An automatic sewing machine of 800 kg stands on a welded steel frame. This upright forms one of its two front corners.

Heights are from the upright's foot:
- Two lower rails, 60 mm square, meet it at right angles on adjoining sides, from 0 to 60 mm.
- Two upper rails, both 60 mm wide, meet the same two sides. One spans 480 to 540 mm, the other 480 to 580 mm.
- A 40 mm square table support crosses its top, with its underside at 625 mm.
- The pad of a levelling foot laps 16 mm under it. The foot's middle is 42 mm from the upright's.
- On an outer side, two lugs for a table brace are welded on between 236 and 274 mm, 14.5 mm either side of the middle.
- Two M6 x 10 button-head screws go into the side that faces the other front upright, at 265 mm, 15 mm either side of the middle.

If the machine rocks on three feet, the upright carries 2.6 kN. The brace can push it sideways with 1 kN. It stands indoors and is painted with the frame. We need 300 a year.

Everything that meets this upright is welded to it, save two screws, so I want faces as wide as the rails, in a steel that welds without care. A 60 x 60 x 5 mm box tube of S235 gives both and only has to be sawn square, to 625 mm. Its corners are rounded to 8 mm, which leaves flats of 44 mm. The sides of the rails end over the roundings, and the weld has to fill the groove there.

Strength is no issue. The section is about 1050 mm², so 2.6 kN gives 2.5 N/mm². The foot stands 42 mm off the middle; if the upright took that moment of 109 N m alone, it would add about 6 N/mm². The brace's 1 kN, taken at the middle of the 420 mm between the rails, bends it with about 6 N/mm². Together that is about 15 N/mm², and S235 yields at 235. The 5 mm wall is there for the welds and for threads: the lugs sit on an open face away from the rails, where a thin wall would dent.

Two M6 threads, 30 mm apart, lie 265 mm above the foot in one face. They are tapped after welding, so that heat and spatter don't spoil them.

CAD program (CadQuery, mm):

```python
"""Front post."""

import cadquery as cq

TOP = 835
BOARD = 15
TUBE, TUBE_WALL, TUBE_R = 60, 5, 8
BASE_Z = 115
DECK = 40
UNDER = TOP - BOARD
DECK_Z = UNDER - DECK
POST_TOP = DECK_Z - DECK


def box_tube(w, h, length, wall=TUBE_WALL, r=TUBE_R):
    outer = cq.Workplane("XY").rect(w, h).extrude(length).edges("|Z").fillet(r)
    inner = (
        cq.Workplane("XY")
        .rect(w - 2 * wall, h - 2 * wall)
        .extrude(length)
        .edges("|Z")
        .fillet(r - wall)
    )
    return outer.cut(inner)


POST_HOLES = [(-15, 380 - BASE_Z), (15, 380 - BASE_Z)]


def make_front_post():
    holes = cq.Workplane("XZ").pushPoints(POST_HOLES).circle(6 / 2).extrude(TUBE / 2)
    return box_tube(TUBE, TUBE, POST_TOP - BASE_Z).cut(holes)


result = make_front_post()
```
